Amidships, a vertical thruster tunnel opens through the deck of a flooded underwater vehicle, and a removable skin must close the deck round it; eight are needed a year. Taking x from the centreline and y forward from a common datum, the tunnel's bell is 304 mm across inside and 312 outside, centred at (535, 1072). A central strip ends at x 55, but widens to x 102 between y 905 and 1185, with slanted shoulders that start at y 860 and 1230. The side plate stands at x 731; adjoining skins meet this one at y 812 and 1343. Underneath is a 7.94 mm aluminium frame, open at x 125 to 345, y 935 to 1272, and otherwise free for M5 threads. Expect sea water and a flow pressure of 4.6 kPa.

I start from the frame's large opening, 220 × 337 mm, where the sheet has no support. With 4.6 kPa on it, 3.04 mm of 5052-H32 bends at about 12 MPa, so this ordinary gauge is ample and resists the sea. The panel is laser-cut flat and painted.

The round hole is 306 mm, 1 mm clear of the bell's mouth on each side, so the sheet covers the bell's rim but for a ledge 1 mm wide, and its edge leaves a 3 mm step in the flow. Six screws on a 344 mm circle hold the sheet down round it, where the thruster's suction and blast would otherwise lift the edge. Ten more run along the fore and aft seams and two along the outer edge.

Two more screws hold the inner edge, at (114, 996) and (114, 1157), with M5 threads in the frame under them. Without them the edge would run free for 483 mm between its end screws, and 4.6 kPa from inside the flooded hull, where the frame gives no support, would bow it out by about 20 mm, reckoned as a simple strip. They cut the span to 161 mm and the bow to about 0.25 mm.

The inner edge follows the central strip's widening with a 2 mm gap. All screw holes are plain 5.5 mm for M5 button screws, so the panel can be turned over for the other side of the hull.

CAD program (build123d, mm):

```python
"""Mid panel."""

import math
from build123d import *

SKIN = 3.04
CLEAR = {3: 3.4, 4: 4.5, 5: 5.5, 6: 6.6, 8: 9, 10: 11, 12: 13.5, 16: 17.5}  # ISO 273 medium
PANEL_X, SPINE_X, SEAM = 729.5, 55, 2
SEAM_MID = 812
SEAM_FORE = 1343
MOUTH_D = 304
VERTICAL_X = 535
VERTICAL_Y = 1072
EYE_Y = 1045


def outline(*corners):
    """A face through corners (u, v). A third number breaks that corner: + a radius, - a chamfer."""
    points, runs = [Vector(*c[:2]) for c in corners], []
    for k, corner in enumerate(corners):
        here, size = points[k], corner[2] if len(corner) > 2 else 0
        back, on = (points[k - 1] - here).normalized(), (points[(k + 1) % len(points)] - here).normalized()
        half = math.radians(back.get_angle(on)) / 2
        reach = size / math.tan(half) if size > 0 else -size
        crown = here + (back + on).normalized() * (size / math.sin(half) - size) if size > 0 else None
        runs.append((here + back * reach, crown, here + on * reach))
    edges = []
    for (start, crown, end), following in zip(runs, runs[1:] + runs[:1]):
        if (end - start).length > 1e-6:
            edges.append(Edge.make_three_point_arc(start, crown, end) if crown else Edge.make_line(start, end))
        if (following[0] - end).length > 1e-6:
            edges.append(Edge.make_line(end, following[0]))
    face = Face(Wire(edges))
    return face if face.normal_at().Z > 0 else -face


def circle_of(radius, count, start=0):
    turns = [math.radians(start + 360 * k / count) for k in range(count)]
    return [(radius * math.cos(t), radius * math.sin(t)) for t in turns]


def pierced(points, diameter):
    with Locations(*points):
        Circle(diameter / 2, mode=Mode.SUBTRACT)


MOUTH_SCREWS = [(VERTICAL_X + u, VERTICAL_Y + v) for u, v in circle_of(172, 6)]
MID_PANEL_SCREWS = [(x, y) for x in (105, 292, 408, 530, 636) for y in (835, 1318)] + [(710, 985), (710, 1160), (114, 996), (114, 1157), *MOUTH_SCREWS]  # seams, outer edge, inner edge, tunnel


def spine_edge(gap):
    """The corners along the central strip's widening, that gap away from it."""
    return [(SPINE_X + gap, EYE_Y - 185 - gap / 2), (102 + gap, EYE_Y - 140 - gap / 2), (102 + gap, EYE_Y + 140 + gap / 2), (SPINE_X + gap, EYE_Y + 185 + gap / 2)]


gap = SEAM / 2
with BuildPart() as panel:
    with BuildSketch():
        add(outline((SPINE_X + SEAM, SEAM_MID + gap, 2), *spine_edge(SEAM), (SPINE_X + SEAM, SEAM_FORE - gap, 2), (PANEL_X, SEAM_FORE - gap, 2), (PANEL_X, SEAM_MID + gap, 2)))
        pierced([(VERTICAL_X, VERTICAL_Y)], MOUTH_D + 2)
        pierced(MID_PANEL_SCREWS, CLEAR[5])
    extrude(amount=SKIN)

result = panel.part
```
